- Holds one wheel drive of a 20 kg indoor robot on its steel floor plate.
- Datum: the face that the motor bolts to, and the floor plate's top. The wheel axis is 45 mm above that plate.
- Inboard: a motor of 57 mm diameter and 1.5 kg, centre of mass about 50 mm from the datum face, four M4 threads on a 47 mm circle at 45 degrees.
- Outboard: a bearing block with a 60 mm flange, 6 thick, and a 36 mm spigot 2.5 long. The same four M4 × 16 screws clamp block, bracket and motor.
- Floor holes for M5: 17 and 37 mm outboard, 24 mm either side of the axis.
- The tyre's inner face is 52.5 mm outboard.
- Worst load: 150 N upward at the wheel, 70 mm outboard, and 4.5 N m of drive torque.
- Dry rooms; 2,000 a year.

An L of 3 mm steel, laser-cut and folded once, does this job. The web takes motor and block from either side, and the foot runs outboard under the block to 46 mm, short of the tyre.

Three millimetres also suits the spigot. At 2.5 long it stays inside the web and never reaches the motor's face, so the flange seats flat. The hole for it is 36.3. The M4 screws keep 16 − 6 − 3 = 7 mm of thread in the motor.

The web just above the fold works hardest. The wheel gives 150 × 68.5 = 10.3 N m about it, and the hanging motor adds 0.8. Over a 62 × 3 section that is 11,100 / 93 = 119 MPa, half of what S235 yields at.

The web is 62 wide to back the 60 mm flange, with its top corners rounded to 20. Zinc plating keeps off rust.

The part in CadQuery (millimetres):

```python
"""Drive bracket. Outboard is +x and up is +z; the face that the motor bolts to lies at x = 104, the floor plate's top at z = 30, the wheel axis at y = 0."""

import cadquery as cq

AXLE_Z = 75
PLATE_T = 3
CHASSIS_Z = 27
FLOOR_Z = CHASSIS_Z + PLATE_T
MOTOR_X = 104
MOTOR_PCD = 47
BLOCK_PILOT = 36
FOOT_SCREWS = [(x, y) for x in (121, 141) for y in (-24, 24)]
CLEAR = {2: 2.4, 3: 3.4, 3.5: 3.9, 4: 4.5, 5: 5.5, 6: 6.6}  # clearance holes

t, half = PLATE_T, 31

bracket = (
    cq.Workplane("XZ")
    .moveTo(MOTOR_X, AXLE_Z + half)
    .lineTo(MOTOR_X, FLOOR_Z + 2 * t)
    .tangentArcPoint((MOTOR_X + 2 * t, FLOOR_Z), relative=False)
    .lineTo(150, FLOOR_Z)
    .lineTo(150, FLOOR_Z + t)
    .lineTo(MOTOR_X + 2 * t, FLOOR_Z + t)
    .tangentArcPoint((MOTOR_X + t, FLOOR_Z + 2 * t), relative=False)
    .lineTo(MOTOR_X + t, AXLE_Z + half)
    .close()
    .extrude(half, both=True)
)
bracket = bracket.edges("|X and >Z").fillet(20)
bracket = bracket.edges("|Z and >X").fillet(5)

motor_face = cq.Workplane("YZ", origin=(MOTOR_X + t, 0, AXLE_Z))
floor_face = cq.Workplane("XY", origin=(0, 0, FLOOR_Z + t))
bracket = (
    bracket.copyWorkplane(motor_face)
    .pushPoints([(0, 0)])
    .hole(BLOCK_PILOT + 0.3, t)
    .copyWorkplane(motor_face)
    .polarArray(MOTOR_PCD / 2, 45, 360, 4)
    .hole(CLEAR[4], t)
    .copyWorkplane(floor_face)
    .pushPoints(FOOT_SCREWS)
    .hole(CLEAR[5], t)
)

result = bracket
```
